Each sliding bar of a handling unit is caught by rubber buffers at both ends of its travel. This block is what meets the buffer.

It stands on the flat face of a bar 31.2 mm high and 10 mm thick. Take the fixing screw's axis on that face as datum. An M4 screw comes through the bar and projects 7 mm; two 4 mm dowels stand 8.5 mm above and below it, in slip-fit holes in the bar.

The buffer is 25 mm high and lies between 1 and 9 mm off the bar's face. It pushes along the bar with up to 1.9 kN. The striking face must be 5.5 mm from the screw: the front face on half the blocks, the rear face on the others.

The block runs in a channel 31.2 mm high, with its floor 10 mm off the bar. 1,200 a year.

Striking faces 5.5 mm to either side of the screw make an 11 mm long, symmetrical block, so one part serves both directions. It is milled from 6061-T6 and anodised.

The block is 30 mm high and 8.5 mm deep. That leaves 0.6 mm above and below in the channel and 1.5 mm to its floor, and covers 7.5 of the buffer's 8 mm.

The dowels carry the blow, not the screw: 1,900/(2 × 12.6) = 75 MPa in shear. They are pressed into the block, in bores of 3.98 mm, so the block goes onto the bar as one unit.

The push acts 4.75 mm off the bar and tries to tip the block with 9 Nm. Over the 5.5 mm to its edge that pulls the M4 screw with 1.6 kN, which its tightening covers. The thread runs right through, and the corners are rounded at 2 mm.

CAD program (FreeCAD, mm):

```python
"""Stop block."""

import FreeCAD as App
import Part
from FreeCAD import Vector

X = Vector(1, 0, 0)
BOTH = (1, -1)
LEAD_IN, PRESS = 0.3, 0.02
TAIL_R = 2
STOP_T, STOP_L, STOP_H = 8.5, 11, 30
STOP_ROW = 8.5  # from the screw to each dowel; further out, the dowels' holes would weaken the bar under the guide grooves in its edges
STOP_THREAD = 4
STOP_DOWELS = 4 - PRESS


block = Part.makeBox(STOP_T, STOP_L, STOP_H, Vector(-STOP_T, -STOP_L / 2, -STOP_H / 2))
block = block.makeFillet(TAIL_R, [e for e in block.Edges if e.BoundBox.XLength > STOP_T / 2])

block = block.cut(Part.makeCylinder(STOP_THREAD / 2, STOP_T, Vector(0, 0, 0), -X))

radius = STOP_DOWELS / 2
for k in BOTH:
    mouth = Vector(0, 0, k * STOP_ROW)
    block = block.cut(Part.makeCylinder(radius, STOP_T, mouth, -X))
    block = block.cut(Part.makeCone(radius + LEAD_IN, radius - LEAD_IN, 2 * LEAD_IN, mouth, -X))

result = block
Part.show(result)
```
